- Joins the ABS lid of a robot vacuum cleaner to its top shell, and stops the lid at 100° open. Two per robot, 200,000 a year.
- Datum: the hinge pin's axis, lid shut; x forward, z up.
- The pin is steel, 1.5 mm across and 13 long. It turns with the lid, under two hooks of the shell whose faces are 4.6 apart. Two saddles, screwed on from below the shell, bear it from underneath.
- The lid's underside lies at z 2.1 at x 1.7, and rises in a shallow arc through 2.9, 3.5 and 4.0 at x −11, −23 and −34. Two locating ribs under it, 4.2 apart, run from x −25 to −33.
- The shell has a slot 4.6 wide from x −7.4 to 12.6. Behind it, the shell's flat underside at z −4.8 can serve as the stop.
- Below the shell, the room ends 13.7 from the axis.
- A push that tips the robot puts 570 N·mm on each hinge.

The hinge has to carry the lid and stop it in a gap of 4.6 mm, so I make it a flat link 4 mm thick. Its top edge follows the lid's arc for 35 mm, which gives a long seam for solvent welding.

A toe hangs below the pin. With the lid open, it swings back under the shell and lies flat on the underside, up to 11 mm behind the pin. The stop force acts about 9.2 mm from the axis: 570 / 9.2 = 62 N. The neck between pin and toe narrows to about 3.5 mm and sees roughly 35 MPa, under two thirds of polycarbonate's yield. That toughness is why I choose PC, which also bonds to ABS.

The bore is 1.485 mm, so the pin is pressed in; chamfers at both ends start it. The whole profile lies in one plane, and the mould opens along the pin without slides.

CAD program (FreeCAD, mm):

```python
"""Lid hinge. A flat link under the lid, with its pin on z; x is forward, and y is up, the brief's z. Its toe stops the open lid, and bears more than it takes to tip the robot."""

import math
import FreeCAD as App
import Part
from FreeCAD import Vector

WALL = 2
SNUG = 0.03
LID_WALL = 1.8
PANEL_Z, ARCH_X, ARCH_R = 74, -15, 1160
RECESS_Z = 64.5
HINGE_X = 64.4
HINGE_Z = 67.3
HINGE_R = 1.9
HINGE_PIN = 1.5
HINGE_LENGTH = 34
HINGE_WIDTH = 4
LID_OPEN, TOE, TOE_THICK = 100, (7, 11), 2.5  # the toe of each hinge link stops the open lid, from under the top shell


def arch_z(x):
    """Height of the lid's panel."""
    return PANEL_Z - ARCH_R + math.sqrt(ARCH_R**2 - (x - ARCH_X) ** 2)


def figure(points):
    """A polygon; a third number rounds that corner."""
    corners = [Vector(point[0], point[1], 0) for point in points]
    ends, arcs = [], []
    for i, point in enumerate(points):
        corner = corners[i]
        if len(point) < 3:
            ends.append((corner, corner))
            arcs.append(None)
            continue
        radius = point[2]
        before = (corners[i - 1] - corner).normalize()
        after = (corners[(i + 1) % len(corners)] - corner).normalize()
        half = before.getAngle(after) / 2
        start = corner + before * (radius / math.tan(half))
        end = corner + after * (radius / math.tan(half))
        middle = corner + (before + after).normalize() * (radius / math.sin(half) - radius)
        ends.append((start, end))
        arcs.append(Part.Arc(start, middle, end).toShape())
    edges = []
    for i, arc in enumerate(arcs):
        edges.append(Part.LineSegment(ends[i - 1][1], ends[i][0]).toShape())
        if arc:
            edges.append(arc)
    return Part.Face(Part.Wire(edges))


def lead_ins(part, d, z, way):
    """Chamfers the mouths of holes that run from z in the direction way."""
    return part.cut(Part.makeCone(d / 2 + 0.35, d / 2, 0.35, Vector(0, 0, z), Vector(0, 0, way)))


top = [(x, arch_z(HINGE_X + x) - LID_WALL - HINGE_Z) for x in (HINGE_R - 0.2, -HINGE_LENGTH / 3, -2 * HINGE_LENGTH / 3, -HINGE_LENGTH)]
seat = RECESS_Z - WALL - HINGE_Z
opened = App.Rotation(Vector(0, 0, 1), LID_OPEN)
root, tip, heel = (tuple(opened.multVec(Vector(-reach, z, 0)))[:2] for reach, z in ((TOE[0], seat), (TOE[1], seat), (TOE[1], seat - TOE_THICK)))
outline = [(*top[0], 0.5), *top[1:], (-HINGE_LENGTH, top[-1][1] - 2), (-7, -2.4), (-1.5, -5.4), (*root, 0.3), (*tip, 0.3), (*heel, 1), (9, -3.2, 1.5), (HINGE_R, -1.5, 0.5)]

hinge = figure(outline).translated(Vector(0, 0, -HINGE_WIDTH / 2)).extrude(Vector(0, 0, HINGE_WIDTH))
hinge = hinge.cut(Part.makeCylinder((HINGE_PIN - SNUG / 2) / 2, HINGE_WIDTH, Vector(0, 0, -HINGE_WIDTH / 2)))
for way in (1, -1):
    hinge = lead_ins(hinge, HINGE_PIN - SNUG / 2, way * HINGE_WIDTH / 2, -way)

result = hinge
Part.show(result)
```
